Lower housing of a portable welding carriage for dusty, damp workshops; 200 a year. Origin on the floor, x along travel, y rearward, mm.
- Upper housing: joint at z 78, 250 x 165, centred on y -1; M5 at x ±115.5, y -72/70; 4 mm dowels at x ±116, y 0.
- Two chassis plates: tops at z 64, rising to z 70 within x ±52; M5 at x ±64, y -57/27; dowels (-74,-57), (74,27).
- Enclose 48 mm wheels at x ±85.7, z 24; axles span y -106 to 76.
- Front guards at y -115: M5 at x ±87, z 47, and 30 either side, z 19.
- Ends, x ±124.5: sliding 22 mm arms at z 38, M5 at y -56/-38; M12 switches at y 38, z 58.
- Roof: M3 at x ±31, y -60/50, and x ±50/±102, y -8/48; M5 at (±22,64); 12 mm holes (±83,63); GX12 socket at (-50,63), which needs a 2 mm wall.
- Rear: 8 mm shaft, z 21.
- Lift: 450 N.

The base is a box, open below, with many threads in its roof and ends. At 200 a year, sand-cast A356 gives that shape in one piece without a costly die. Walls are 4 mm and the roof 5, drafted to leave the sand.

The front wheels reach beyond the front wall, so two half-round pods grow out of it. Each is cored to clear the tyre's tread by at least 5 mm. Their ends are cast shut against spatter and milled flat for the guards.

Bosses hang from the roof to the chassis plates, and their feet are milled at z 64. The 450 N lift then goes straight from roof to chassis screws. Inside the ends, pads thicken the wall behind the arm screws and switches. A milled groove in each end keeps its arm straight as it slides. Rim, joint and pod ends carry 2 mm of stock for milling. The shaft leaves through an open notch in the rear rim, so the chassis can be lowered out.

The part in build123d (millimetres):

```python
"""Base."""

import math
from functools import cache
from build123d import *

RIM = 6
SEAM = 78
LENGTH, FRONT, REAR = 253, -85, 83  # at the lower rim
DRAFT, INNER_DRAFT, STOCK = 1, 1.5, 2  # the walls lean to leave the sand
WALL, ROOF, EDGE_R, CAST_R = 4, 5, 4, 3  # wall and roof thickness
SEAT = 1  # depth of the seats milled into cast faces
POD_X, POD_Z, POD_R, POD_FACE = 87, 19, 38, -115
POD_WALL, POD_END = 3.5, 7.5  # the cored hollow clears the tyre by 5
POD_SCREWS = [(-30, 19), (0, 47), (30, 19)]
COVER_SCREWS = [(s * 115.5, y) for s in (-1, 1) for y in (-72, 70)]
DOWEL_X = 116
BELLY_T = 2
TRACK_Y = -15
CHEEK_IN = 37
CHEEK_T = 10
CHEEK_TOP = 64
CHEEK_SCREW_X = 64
CHEEK_DOWEL_X = 74
MAGNET = (30, 30, 10)
MAGNET_Z = RIM + BELLY_T + 0.5
YOKE_SLOT = 1
YOKE_Z = MAGNET_Z + MAGNET[2] - YOKE_SLOT
LIFT = 15
LIFT_PIN = 8
LIFT_Z = YOKE_Z - LIFT_PIN / 2 + LIFT / 2
LEVER_NOTCH = 12
ARM_X = 124.5
ARM_W = 22
ARM_Z = 38
ARM_TAIL = -18
ARM_SCREWS = (-56, -38)
ARM_IN = 6
ARM_GROOVE, ARM_GROOVE_R = (100, ARM_W + 0.3), 6
ARM_GROOVE_Y = ARM_TAIL + ARM_IN + ARM_GROOVE_R - ARM_GROOVE[0] / 2
POST_Y = 38
LIMIT_Y = POST_Y
LIMIT_Z = 58
LIMIT_X = 124.5
SUPPLY_Y = -5
SUPPLY_SCREWS = (62, 74)
FOOT_SCREWS = (SUPPLY_SCREWS[0], 110)
BOARD_X = 76
BOARD_Y = 20
BOARD_SCREWS = (52, 56)
GROMMETS = [(s * 83, 63) for s in (-1, 1)]
GROMMET_HOLE = 12
TRAVEL_PLUG_AT, TRAVEL_PLUG_WALL = (-50, 63), 2
EARTH_SCREWS = [(-22, 64), (22, 64)]
CLEARANCE_HOLE = {3: 3.4, 4: 4.5, 5: 5.5, 6: 6.6}
LEAD_IN = 0.4
TIGHT = 0.02
SIDES = (-1, 1)
UP, DOWN = (Align.CENTER, Align.CENTER, Align.MIN), (Align.CENTER, Align.CENTER, Align.MAX)
NY = (0, -1, 0)
PZ = (0, 0, 1)


def tan(degrees):
    return math.tan(math.radians(degrees))


def polar(radius, degrees):
    return radius * math.cos(math.radians(degrees)), radius * math.sin(math.radians(degrees))


def grid(size, centre=(0, 0)):
    return [(centre[0] + i * size[0] / 2, centre[1] + j * size[1] / 2) for i in SIDES for j in SIDES]


def drawn_in(z):
    """How far the draft has moved the outer walls in at height z."""
    return (z - RIM) * tan(DRAFT)


CHEEK_Y = [TRACK_Y + s * (CHEEK_IN + CHEEK_T / 2) for s in SIDES]
CHEEK_BOSSES = [(s * CHEEK_SCREW_X, y) for s in SIDES for y in CHEEK_Y]
CHEEK_DOWELS = [(s * CHEEK_DOWEL_X, y) for s, y in zip(SIDES, CHEEK_Y)]
CHEEK_FEET = [(s * (CHEEK_SCREW_X + CHEEK_DOWEL_X) / 2, y) for s in SIDES for y in CHEEK_Y]
CHEEK_PADS = CHEEK_BOSSES + [(s * CHEEK_DOWEL_X, y) for s in SIDES for y in CHEEK_Y]


def facing(way, *points):
    """Places at these points whose z points along way."""
    return [Location(Plane(point, z_dir=way)) for point in points]


def drilled(places, d, depth, lead=0.0):
    with Locations(*places):
        Cylinder(d / 2, depth, align=DOWN, mode=Mode.SUBTRACT)
        if lead:
            Cone(d / 2, d / 2 + lead, lead, align=DOWN, mode=Mode.SUBTRACT)


def pod_outline(radius, low, draft):
    """Half round, with drafted sides down to the height low."""
    x, z = polar(radius, draft)
    foot = x + (POD_Z + z - low) * tan(draft)
    with BuildSketch(mode=Mode.PRIVATE) as outline:
        with BuildLine():
            ThreePointArc((x, POD_Z + z), (0, POD_Z + radius), (-x, POD_Z + z))
            Polyline((-x, POD_Z + z), (-foot, low), (foot, low), (x, POD_Z + z))
        make_face()
    return outline.sketch


def pod_body(radius, face, draft, edge=0):
    """Both pods, or their hollows, from inside the base out to a drafted end."""
    low = RIM - STOCK
    with BuildPart(mode=Mode.PRIVATE) as pods:
        with BuildSketch(Plane.XZ.offset(-FRONT - 4 * WALL)):
            with Locations((-POD_X, 0), (POD_X, 0)):
                add(pod_outline(radius, low, draft))
        extrude(amount=2 * POD_R)
        split(bisect_by=Plane((0, face, POD_Z + radius), z_dir=(0, 1, -tan(draft))))
        if edge:
            fillet([e for e in pods.edges() if e.center().Y < face + 1 and e.center().Z > low + 1], edge)
    return pods.part


@cache
def base_outside():
    """The base as cast, with stock on rim, top and pod ends."""
    low = RIM - STOCK
    with BuildPart(mode=Mode.PRIVATE) as body:
        with BuildSketch(Plane.XY.offset(low)):
            with Locations((0, (FRONT + REAR) / 2)):
                Rectangle(LENGTH - 2 * drawn_in(low), REAR - FRONT - 2 * drawn_in(low))
        extrude(amount=SEAM + STOCK - low, taper=DRAFT)
        fillet([e for e in body.edges() if abs(e.tangent_at(0).Z) > 0.9], EDGE_R)
        add(pod_body(POD_R, POD_FACE - STOCK, DRAFT))
        fillet(body.edges(Select.NEW).filter_by(lambda e: e.center().Z > RIM), CAST_R)
    return body.part


@cache
def base_hollow():
    """What the sand core leaves"""
    low, roof = RIM - STOCK, SEAM - ROOF
    with BuildPart(mode=Mode.PRIVATE) as room:
        with BuildSketch(Plane.XY.offset(low)):
            with Locations((0, (FRONT + REAR) / 2)):
                Rectangle(LENGTH - 2 * WALL, REAR - FRONT - 2 * WALL)
        extrude(amount=roof - low, taper=INNER_DRAFT)
        fillet(room.edges() - room.edges().group_by(Axis.Z)[0], CAST_R)
        for y, width, z in ((sum(ARM_SCREWS) / 2, 32, ARM_Z - ARM_W / 2 - 2), (LIMIT_Y, 22, LIMIT_Z - 11)):  # pads behind the arms and the limit switches
            with BuildSketch(Plane.XY.offset(z)):
                with Locations(*[(s * (ARM_X - 4), y) for s in SIDES]):
                    RectangleRounded(8, width, CAST_R)
            extrude(amount=roof - z, taper=-INNER_DRAFT, mode=Mode.SUBTRACT)
        with BuildSketch(Plane.XY.offset(CHEEK_TOP - STOCK)):  # bosses for the chassis plates, here called cheeks
            with Locations(*CHEEK_FEET):
                SlotCenterToCenter(CHEEK_DOWEL_X - CHEEK_SCREW_X, 14)
        extrude(amount=roof - CHEEK_TOP + STOCK + 1, taper=-5, mode=Mode.SUBTRACT)
        fillet([e for e in room.edges() if abs(e.center().Z - roof) < 0.01 and min(math.dist(at, (e.center().X, e.center().Y)) for at in CHEEK_FEET) < 15], 2)
        add(pod_body(POD_R - POD_WALL, POD_FACE + POD_END + 1, INNER_DRAFT, 2))
    return room.part


roof = SEAM - ROOF
with BuildPart() as base:
    add(base_outside())
    add(base_hollow(), mode=Mode.SUBTRACT)
    with Locations((0, POD_FACE, RIM)):
        Box(2 * LENGTH, LENGTH, SEAM - RIM, align=(Align.CENTER, Align.MIN, Align.MIN), mode=Mode.INTERSECT)
    with Locations(*[(x, y, CHEEK_TOP) for x, y in CHEEK_PADS]):
        Cylinder(11, 2 * STOCK, align=DOWN, mode=Mode.SUBTRACT)
    drilled(facing(PZ, *[(x, y, SEAM) for x, y in CHEEK_BOSSES]), 5, SEAM - CHEEK_TOP)
    drilled(facing(PZ, *[(x, y, SEAM) for x, y in CHEEK_DOWELS]), 4.1, SEAM - CHEEK_TOP)
    with Locations((0, REAR, RIM)):  # the 8 mm shaft passes the rear wall
        Box(LEVER_NOTCH, 3 * WALL, LIFT_Z + LEVER_NOTCH / 2 - RIM, align=UP, mode=Mode.SUBTRACT)
    drilled(facing(PZ, *[(x, y, SEAM) for x, y in GROMMETS]), GROMMET_HOLE, 8)
    drilled(facing(PZ, (*TRAVEL_PLUG_AT, SEAM)), 12.2, 8)  # GX12
    drilled(facing(PZ, (*TRAVEL_PLUG_AT, SEAM - TRAVEL_PLUG_WALL)), 22, 8)
    drilled(facing(PZ, *[(x, y, SEAM) for x, y in COVER_SCREWS]), CLEARANCE_HOLE[5], ROOF)
    drilled(facing(PZ, *[(x, y, roof + SEAT) for x, y in COVER_SCREWS]), 10, 8)  # spot faces
    drilled(facing(PZ, *[(x, y, SEAM) for x, y in grid(FOOT_SCREWS, (0, SUPPLY_Y))]), 3, 8)
    for s in SIDES:
        drilled(facing(PZ, *[(x, y, SEAM) for x, y in grid(BOARD_SCREWS, (s * BOARD_X, BOARD_Y))]), 3, 8)
        drilled(facing(PZ, (s * DOWEL_X, 0, SEAM)), 4 - TIGHT, 8, LEAD_IN)
        drilled(facing(NY, *[(s * POD_X + x, POD_FACE, z) for x, z in POD_SCREWS]), 5, POD_END + 3)
        with BuildSketch(Plane.YZ.offset(s * ARM_X)):  # groove that guides the arm
            with Locations((ARM_GROOVE_Y, ARM_Z)):
                RectangleRounded(*ARM_GROOVE, ARM_GROOVE_R)
        extrude(amount=s * WALL, mode=Mode.SUBTRACT)
        drilled(facing((s, 0, 0), *[(s * ARM_X, y, ARM_Z) for y in ARM_SCREWS]), 5, 12)
        drilled(facing((s, 0, 0), (s * (LIMIT_X + WALL), LIMIT_Y, LIMIT_Z)), 19, WALL)
        drilled(facing((s, 0, 0), (s * LIMIT_X, LIMIT_Y, LIMIT_Z)), 12, 12)  # M12 x 1
    drilled(facing(PZ, *[(x, y, SEAM) for x, y in EARTH_SCREWS]), 5, 8)

result = base.part
```
